- Carries a small servo motor, shaft down, and slides to tension a toothed belt.
- Datum: motor axis in its working place, seat face at z 0, driven pulley toward +x.
- Motor: 40 mm square flange, 30 mm pilot 2.5 mm long, two screws M4 at (16.3, 16.3) and (-16.3, -16.3), flange face at z 6.
- Seat: side walls 62.2 mm apart, end wall at x -24.5, M4 threads at x ±13, y ±25.5.
- Travel: 5 mm toward +x to free the belt, 1.5 mm toward -x to tighten it.
- An M3 tension screw comes through the end wall at y 0, z -4. A pocket there is 8 mm deep, x -24.5 to -9.5, y -7.5 to 18.5.
- Elsewhere the belt channel below is about 28 mm wide.
- Belt pull on the shaft: 30 N.
- It must not go in the wrong way round. 200 a year.

The seat's walls guide the plate, so I make it 62 mm wide, with 0.1 mm of play a side. It is milled from 6061, 6 mm thick, which gives the motor's M4 screws 6 mm of thread and sets the flange height. The 30 mm bore goes right through and centres the motor.

Four slots, 4.5 mm wide with 6.5 mm between end centres, give the whole travel. They sit 1.75 mm toward -x, because the plate moves further toward the pulley than away from it.

The tension screw pulls on a lug under the plate, 7 mm long and tapped M3. The lug spans y -6 to 17. Turned round, its 17 mm side would meet the solid seat beside the belt channel, so the plate only drops in one way. At 7.5 mm it stays 0.5 mm off the pocket's floor, and the plate rests on its seat.

The model, in CadQuery:

```python
"""Motor plate."""

import math
import cadquery as cq

CLEAR = {2: 2.4, 2.5: 2.9, 3: 3.4, 4: 4.5}
LEAD_IN = 0.3
MOTOR_PILOT_D = 30
MOTOR_PCD = 46
MOTOR_SCREWS = [(s * MOTOR_PCD / 2 / math.sqrt(2),) * 2 for s in (-1, 1)]
SEAT_Z, PLATE_T, PLATE_X, PLATE_W = 25, 6, (-23, 21), 62
PLATE_SLACK, PLATE_TAKE_UP = 5, 1.5            # the belt passes the small pulley's flange from 4.1 of slack
PLATE_SCREWS = [(i * 13, j * 25.5) for i in (-1, 1) for j in (-1, 1)]
LUG_L = 7
LUG_Y = (-6, 17)
LUG_H = 7.5
TENSION_Z = 21

plate = (
    cq.Workplane("XY", origin=(PLATE_X[0], 0, 0))
    .box(PLATE_X[1] - PLATE_X[0], PLATE_W, PLATE_T, centered=(False, True, False))
    .edges("|Z").fillet(5)
    .faces(">Z").workplane(origin=(0, 0, 0))
    .pushPoints([(x + (PLATE_TAKE_UP - PLATE_SLACK) / 2, y) for x, y in PLATE_SCREWS])
    .slot2D(PLATE_SLACK + PLATE_TAKE_UP + CLEAR[4], CLEAR[4])
    .cutThruAll()
    .faces(">Z").workplane(origin=(0, 0, 0))
    .cskHole(MOTOR_PILOT_D, MOTOR_PILOT_D + 2 * LEAD_IN, 90)
    .faces(">Z").workplane(origin=(0, 0, 0))
    .pushPoints(MOTOR_SCREWS)
    .hole(4)
)

lug = (
    cq.Workplane("XY", origin=(PLATE_X[0], LUG_Y[0], -LUG_H))
    .box(LUG_L, LUG_Y[1] - LUG_Y[0], LUG_H, centered=False)
    .edges("|Z").fillet(3)
)

tension_screw = (
    cq.Workplane("YZ", origin=(PLATE_X[0], 0, TENSION_Z - SEAT_Z))
    .circle(3 / 2)
    .extrude(LUG_L)
)

result = plate.union(lug).cut(tension_screw)
```
